A car servo hangs in four rubber grommets, and a 2.2 mm screw goes through each into the chassis. We need the sleeve between screw and rubber: it must stop the screw from crushing the grommet, and spread the load where the rubber meets the chassis.

Take the grommet's lower face as datum. The grommet is 5.3 mm thick when free, with a 2.9 mm hole. Its nearest side is 2.5 mm from the hole's axis. The rubber should stay squeezed by about a fifth once the screw is tight.

The horn's pull tips the servo and loads one sleeve with up to 75 N along its axis, besides the screw's own clamping. Expect water, grit and vibration. Four go into each servo, 120,000 a year.

A thin flanged tube does both jobs, and at 120,000 a year it is drawn from brass strip. C260 is the grade that draws deeply without cracking, and it doesn't rust.

The wall is 0.3 mm throughout. The tube is 3 mm outside, so it grips in the 2.9 mm hole, and 2.4 mm inside, which passes the screw. Its top ends 4.2 mm above the grommet's lower face. The screw head therefore squeezes the rubber from 5.3 to 4.2 mm, a fifth, and then bears on brass.

The flange, 4.8 mm across, lies under the grommet and stays within the 2.5 mm to its edge. The bend into it is rounded, 0.3 mm on the rubber's side and 0.6 mm in the bore, as drawing needs.

The tube carries the screw's clamping as well as the 75 N. Tightened to 0.2 N m, which should be the limit, a 2.2 mm screw pulls with about 300 N (0.2 / (0.3 × 0.0022), with 0.3 for friction). Under 375 N in all, the tube's 2.5 mm² carry about 150 MPa, less than half the yield of drawn brass, which is around 350 MPa.

The model, in OpenSCAD:

```openscad
// Eyelet. The flange lies under z = 0.

$fn = 96;

eyelet_d = 3;
eyelet_flange_d = 4.8;
eyelet_l = 4.5;
eyelet_t = 0.3;

r = eyelet_d / 2;
rim = eyelet_flange_d / 2;

function arc(c, radius, from, to, steps = $fn / 4) = [
    for (i = [0 : steps])
        let (a = from + (to - from) * i / steps)
        c + radius * [cos(a), sin(a)]
];

module wall() {
    // Both bends turn about the same centre
    bend = [r + eyelet_t, eyelet_t];
    polygon(concat(
        [[rim, -eyelet_t], [rim, 0]],
        arc(bend, eyelet_t, 270, 180),
        [[r, eyelet_l - eyelet_t], [r - eyelet_t, eyelet_l - eyelet_t]],
        arc(bend, 2 * eyelet_t, 180, 270)
    ));
}

rotate_extrude() wall();
```
